Design the upper arm of a palletizing robot that carries 110 kg. From the elbow axis, the wrist axis is 1,025 mm ahead and a drive rod's pin 400 mm behind. At the elbow, two 50 mm shafts enter from the sides, between cheeks 172 mm apart. At the wrist, two 40 mm shafts do the same between cheeks 96 mm apart. The drive rod's eye is 42 mm wide and 52 mm in radius, turns on a 40 mm pin held in 50 mm bores, and its rod leaves downward. Peak drive torque is 9.3 kN·m. A levelling rod 195 mm to the right loads the wrist with up to 20 kN along the arm. Four lines, 23 mm as a bundle, must come in from below at the elbow, there in a 28.5 mm conduit, and leave on top near the wrist. A clip 317 mm ahead of the elbow axis, a comb at 640 mm and a clip at 1,002 mm hold them, on M5, M6 and M5 screws. Volume is 300 a year.

A hollow box is light, resists the twist from the offset levelling rod and hides the lines. I cast it in ductile iron, lying on its side round a core. Three slots in each side let the core reach out to the mould and the sand come out.

At the elbow the box is about 191 × 136 mm with 9 mm walls. Peak torque gives 9.3 × 10⁶ / 250,000 = 37 MPa there before the openings. The nose is the weak end: it shrinks to 80 × 72 mm, and two side slots and the lines' exit open it. The levelling rod also bends it sideways with 20 × 0.195 = 3.9 kN·m. The wall therefore grows inward and is 14 mm thick from about 800 mm on. I still estimate 260 MPa in an emergency stop against a yield of 320, to be tested.

The tail is a fork with a 56 mm slot. An M10 screw locks each elbow shaft, and a rounded bead guards the lines where they enter.

The part in FreeCAD (millimetres):

```python
"""Upper arm."""

import math
import FreeCAD as App
import Part
from FreeCAD import Vector


class Hole:
    def __init__(self, kind, at, along, d, depth):
        self.kind, self.at, self.along, self.d, self.depth = kind, at, along, d, depth


class Seat:
    def __init__(self, at, out, face, bores):
        self.at, self.out, self.face, self.bores = at, out, face, bores


UP = Vector(0, 0, 1)
LEFT = Vector(0, 1, 0)
BACK = Vector(-1, 0, 0)
SIDES = (1, -1)


def polar(radius, angle):
    return radius * math.cos(math.radians(angle)), radius * math.sin(math.radians(angle))


def frame(origin, x_dir, z_dir):
    return App.Placement(origin, App.Rotation(x_dir, z_dir.cross(x_dir), z_dir, "ZXY"))


def normal(plane):
    return plane.Rotation.multVec(UP)


UPPER_ARM = 1025
CRANK = 400
DRAFT = 1.5
STOCK = 2.5
LEAD_IN = 0.8
LEAD_ANGLE = 30
PITCH = {3: 0.5, 4: 0.7, 5: 0.8, 6: 1, 8: 1.25, 10: 1.5, 12: 1.75, 14: 2, 16: 2, 20: 2.5, 24: 3}
LEAN, LEAD_SLOPE = math.tan(math.radians(DRAFT)), math.tan(math.radians(LEAD_ANGLE))
ELBOW_HUB = 78
NOSE = 42
FORK_GAP, FORK_FACE, FORK_R = 28, 62, 56
UPPER_ROWS = [  # x, z0, z1, y0, y1, r
    (-300, 10, 66, -56, 56, 16), (-235, 8, 92, -62, 62, 22), (-150, 4, 156, -66, 66, 28), (-70, 2, 186, -68, 68, 30), (40, 2, 193, -68, 68, 30),
    (200, 14, 183, -68, 68, 30), (400, 18, 160, -65, 65, 30), (600, 2, 128, -60, 60, 28), (800, -20, 92, -53, 53, 25), (930, -36, 60, -44, 44, 20), (UPPER_ARM, -40, 40, -36, 36, 14)]
UPPER_WALL = 9
NOSE_WALL, NOSE_START = 14, 800  # the upper arm's wall grows inward to the nose, where three windows open it
UPPER_WINDOWS = [(95, 106, 200, 44, -6), (640, 52, 120, 42, -7), (892, 13, 116, 34, -9)]
UPPER_BOSSES = [(-92, 92, 71), (-40, 96, 72), (245, 76, 72), (250, 116, 72), (317, 64, 71), (322, 104, 71), (798, 12, 57), (802, 50, 57)]  # x, z, face
UPPER_BEADS = [(215, 23, 8)]
UPPER_COMB = frame(Vector(640, -24, 44), UP, LEFT)
NOSE_PAD = 56
UPPER_CLIP = frame(Vector(317, -17, 64), Vector(0.18, 0, 1), LEFT)
NOSE_CLIP = frame(Vector(1002, 17, NOSE_PAD - 17 * LEAN), BACK, Vector(0, LEAN, 1))


def comb_hole(plane, depth=10, d=6):
    return Hole("tap", plane.Base, normal(plane) * -1, d, depth)


def both_sides(x, y, z, face, bores):
    return [Seat(Vector(x, s * y, z), Vector(0, s, 0), face, bores) for s in SIDES]


FORK_BORE = [(50, 38)]
UPPER_SEATS = [
    *both_sides(0, ELBOW_HUB, 0, 96, [(50, 50)]), *both_sides(UPPER_ARM, NOSE, 0, 74, [(40, 38)]), *both_sides(-CRANK, FORK_FACE, 0, 92, FORK_BORE)]
ELBOW_HUB_R = 62
LOCK_PLANES = [frame(Vector(x, s * 52, z), LEFT, Vector(x, 0, z)) for s in SIDES for x, z in [polar(ELBOW_HUB_R, 222)]]
UPPER_SIDE_HOLES = [Hole("tap", Vector(x, s * y, z), Vector(0, -s, 0), 10, 22) for s in SIDES for x, z, y in UPPER_BOSSES]
UPPER_HOLES = [
    *[Hole(kind, p.Base - normal(p) * sunk, normal(p) * -1, d, depth) for p in LOCK_PLANES for kind, sunk, d, depth in (("drill", 0, 14, 14), ("tap", 14, 10, 28))],
    comb_hole(UPPER_COMB), comb_hole(UPPER_CLIP, d=5), comb_hole(NOSE_CLIP, d=5)]


def belt(circles, z=0, inset=0):
    """The outline that runs anticlockwise round circles (x, y, r); a negative radius is a hollow."""
    circles = [(x, y, r - inset) for x, y, r in circles]
    if len(circles) == 1:
        x, y, r = circles[0]
        return Part.Wire([Part.Circle(Vector(x, y, z), UP, r).toShape()])

    def point(circle, way):
        x, y, r = circle
        return Vector(x + r * math.cos(way), y + r * math.sin(way), z)

    following = circles[1:] + circles[:1]
    ways = [math.atan2(y1 - y0, x1 - x0) - math.acos((r0 - r1) / math.hypot(x1 - x0, y1 - y0))
            for (x0, y0, r0), (x1, y1, r1) in zip(circles, following)]
    edges = []
    for circle, onward, way, next_way in zip(circles, following, ways, ways[1:] + ways[:1]):
        turn = (next_way - way) % (2 * math.pi)
        if onward[2] < 0:
            turn -= 2 * math.pi
        end = point(onward, way)
        edges.append(Part.LineSegment(point(circle, way), end).toShape())
        edges.append(Part.Arc(end, point(onward, way + turn / 2), point(onward, next_way)).toShape())
    return Part.Wire(edges)


def disc(x, y, radius):
    return [(x, y, radius)]


def slot(x, y, length, width, slant=0):
    dx, dy = polar((length - width) / 2, slant)
    return [(x - dx, y - dy, width / 2), (x + dx, y + dy, width / 2)]


def oblong(x0, x1, y0, y1, r):
    return [(x1 - r, y1 - r, r), (x0 + r, y1 - r, r), (x0 + r, y0 + r, r), (x1 - r, y0 + r, r)]


def pad(outline, start, end, edge=0, draft=DRAFT):
    """A drafted pad on an outline in X and Y, from z = start to z = end, its far edge rounded."""
    if draft:
        inset = abs(end - start) * math.tan(math.radians(draft))
        solid = Part.makeLoft([belt(outline, start), belt(outline, end, inset)], True, True)
    else:
        solid = Part.Face(belt(outline, start)).extrude(Vector(0, 0, end - start))
    if edge:
        solid = solid.makeFillet(edge, [e for e in solid.Edges if all(abs(v.Z - end) < 1e-4 for v in e.Vertexes)])
    return solid


def slab(outline, start, end, edge=0, draft=DRAFT):
    """A drafted pad on an outline in X and Z, from y = start to y = end, its far edge rounded."""
    return pad(outline, -start, -end, edge, draft).rotated(Vector(0, 0, 0), Vector(1, 0, 0), 90)


def barrel(outline, y0, y1, edge):
    """A pad that is drafted both ways from its parting."""
    return slab(outline, 0, y0, edge).fuse(slab(outline, 0, y1, edge))


def faired(rows, count):
    """Rows at even steps, on curves that pass through the given ones and never overshoot them."""
    rates = [[(v - u) / (b[0] - a[0]) for u, v in zip(a, b)] for a, b in zip(rows, rows[1:])]
    slopes = [rates[0], *([2 * p * q / (p + q) if p * q > 0 else 0 for p, q in zip(a, b)] for a, b in zip(rates, rates[1:])), rates[-1]]
    for i in range(count):
        station = rows[0][0] + (rows[-1][0] - rows[0][0]) * i / (count - 1)
        k = min(sum(row[0] <= station for row in rows), len(rows) - 1) - 1
        h = rows[k + 1][0] - rows[k][0]
        t = (station - rows[k][0]) / h
        yield [(1 + 2 * t) * (1 - t) ** 2 * a + t * (1 - t) ** 2 * h * p + t * t * (3 - 2 * t) * b + t * t * (t - 1) * h * q
               for a, b, p, q in zip(rows[k], rows[k + 1], slopes[k], slopes[k + 1])]


def limb(rows, wall=0, count=24, keep=slice(None)):
    """A loft through rounded sections, drafted to both sides; with a wall, the room inside it."""
    wires = []
    for station, a0, a1, y0, y1, r in list(faired(rows, count))[keep]:
        a0, a1, y0, y1, r = a0 + wall, a1 - wall, y0 + wall, y1 - wall, max(r - wall, 4)
        inset, mid = r + LEAN * ((y1 - y0) / 2 - r), (y0 + y1) / 2
        section = belt([(a1 - r, mid, r), (a1 - inset, y1 - r, r), (a0 + inset, y1 - r, r), (a0 + r, mid, r), (a0 + inset, y0 + r, r), (a1 - inset, y0 + r, r)])
        section.Placement = frame(Vector(station, 0, 0), UP, BACK)
        wires.append(section)
    return Part.makeLoft(wires, True, False, False, 8)


def turned(profile, at, along):
    """A solid of revolution from points (diameter, z), its Z axis set at a point and along a direction."""
    points = [Vector(d / 2, 0, z) for d, z in profile]
    solid = Part.Face(Part.makePolygon(points + points[:1])).revolve(Vector(0, 0, 0), UP, 360)
    solid.Placement = App.Placement(at, App.Rotation(UP, along))
    return solid


def drilled(holes):
    """What drills and taps take away."""
    tools = []
    for hole in holes:
        d, end, thread = hole.d, hole.depth, []
        if hole.kind == "tap":
            pitch = PITCH[hole.d]
            d, end = hole.d - pitch, hole.depth + 2.5 * pitch
            thread = [(hole.d, hole.depth), (d, hole.depth)]
        tools.append(turned([(0, -1), (hole.d, -1), *thread, (d, end), (0, end + 0.3 * d)], hole.at, hole.along))
    return tools


def milled(seats):
    """What facing and boring take away; each step has a lead-in."""
    tools = []
    for seat in seats:
        profile = [(0, STOCK + 1), (seat.face, STOCK + 1), (seat.face, 0)]
        z = 0
        for d, depth in seat.bores:
            profile += [(d + 2 * LEAD_IN, z), (d, z - LEAD_IN / LEAD_SLOPE)]
            z = -depth
            profile.append((d, z))
        tools.append(turned([*profile, (0, z)], seat.at, seat.out))
    return tools


def cored(seats, proud=STOCK + 1):
    """The cast holes that leave stock in the bores."""
    cores = []
    for seat in seats:
        profile, z = [(0, proud)], proud
        for d, depth in seat.bores:
            profile += [(d - 2 * STOCK, z), (d - 2 * STOCK, STOCK - depth)]
            z = STOCK - depth
        cores.append(turned([*profile, (0, z)], seat.at, seat.out))
    return cores


def boss(seat, root, edge=1.5):
    """The cast pad under a face that looks sideways."""
    x, y, z = seat.at
    return slab(disc(x, z, seat.face / 2 - 2), y - seat.out.y * root, y + seat.out.y * STOCK, edge)


def through(outline, reach):
    return slab(outline, -reach, reach, draft=0)


def comb_lug(plane):
    """A lug on the arm's floor for the screw of the lines' comb or clip, reached through a window or a threaded boss."""
    lug = pad(oblong(-70, 10, -11, 11, 9), 0, -16, 3)
    lug.Placement = plane
    return lug


def fork_gap():
    """The slot for the drive rod's eye; the rod leaves it downward."""
    circles = [(-62, -70, 8), (215, -70, 8), (215, -48, 8), (68, 28, -8), (52, 72, 8), (-62, 72, 8)]
    return through([(x - CRANK, z, r) for x, z, r in circles], FORK_GAP)


def upper_arm_skin():
    arm = limb(UPPER_ROWS)
    arm = arm.fuse(barrel([(0, 0, ELBOW_HUB_R), (150, -120, -126), (270, 36, 14), (0, 50, 14), (-262, 42, 14), (-262, 26, 14), (-118, -64, -70)], -74, 74, 9))  # hub with side ribs
    arm = arm.fuse(barrel([(-CRANK, 0, FORK_R), (-310, -44, -44), (-262, 22, 16), (-262, 56, 16)], -59, 59, 9))  # tail
    arm = arm.fuse(barrel(disc(UPPER_ARM, 0, 45), -39, 39, 6))
    arm = arm.fuse(barrel(oblong(964, 1016, 20, NOSE_PAD, 5), -24, 30, 3))  # pad for the harness's clip
    arm = arm.fuse([boss(seat, 14) for seat in UPPER_SEATS])
    arm = arm.fuse([slab(disc(x, z, 14), s * (y - 12), s * y, 2) for s in SIDES for x, z, y in UPPER_BOSSES])
    arm = arm.fuse(barrel(oblong(-295, -215, 50, 98, 7), -54, 54, 4))  # stepped lug on the tail
    arm = arm.fuse([barrel(oblong(x - 13, x + 13, 85, 118, 6), -47, 47, 4) for x in (-274, -236)])
    arm = arm.removeSplitter()
    return arm.cut([slab(slot(-236, 34, 56, 12, -4), s * 75, s * 69, 2, 8) for s in SIDES])


def upper_arm_room(reach=76):
    added = [NOSE_WALL - UPPER_WALL if x >= NOSE_START else 0 for x, *_ in UPPER_ROWS]
    rows = [(x, z0 + t, z1 - t, y0 + t, y1 - t, r) for (x, z0, z1, y0, y1, r), t in zip(UPPER_ROWS, added)]
    room = limb(rows, wall=UPPER_WALL, keep=slice(3, 23))
    room = room.fuse(pad(oblong(-26, 215, -34, 34, 14), 10 - reach, 50, draft=0))  # the harness enters from below, round the hub
    room = room.cut(through(disc(0, 0, ELBOW_HUB_R - 6), 80))
    room = room.fuse(through([(-334, 30, 16), (-118, 66, 44)], 42))  # the core runs out through the fork
    room = room.fuse(through(oblong(-345, -280, -12, 34, 6), FORK_GAP + 4))
    room = room.fuse([through(slot(*window), reach) for window in UPPER_WINDOWS])
    room = room.cut([through(disc(*bead), 36) for bead in UPPER_BEADS])
    room = room.fuse(pad(oblong(874, 962, -28, 22, 20), 20, reach + 10, draft=0))  # and leaves toward the wrist
    room = room.removeSplitter()
    return room.cut([comb_lug(UPPER_COMB), comb_lug(UPPER_CLIP)])


def upper_arm_ways():
    """The cored holes between the seats of the elbow's and the wrist's shafts."""
    return [through(disc(0, 0, 19), 60), through(disc(UPPER_ARM, 0, 14), 30)]


def cast_upper_arm():
    return upper_arm_skin().cut(upper_arm_room()).cut([fork_gap(), *upper_arm_ways()]).cut(cored(UPPER_SEATS))


piece = cast_upper_arm()
holes = UPPER_HOLES + UPPER_SIDE_HOLES

for tool in milled(UPPER_SEATS):
    piece = piece.cut(tool)
for kind in ("drill", "tap"):
    piece = piece.cut(drilled([hole for hole in holes if hole.kind == kind]))

result = piece.removeSplitter()
Part.show(result)
```
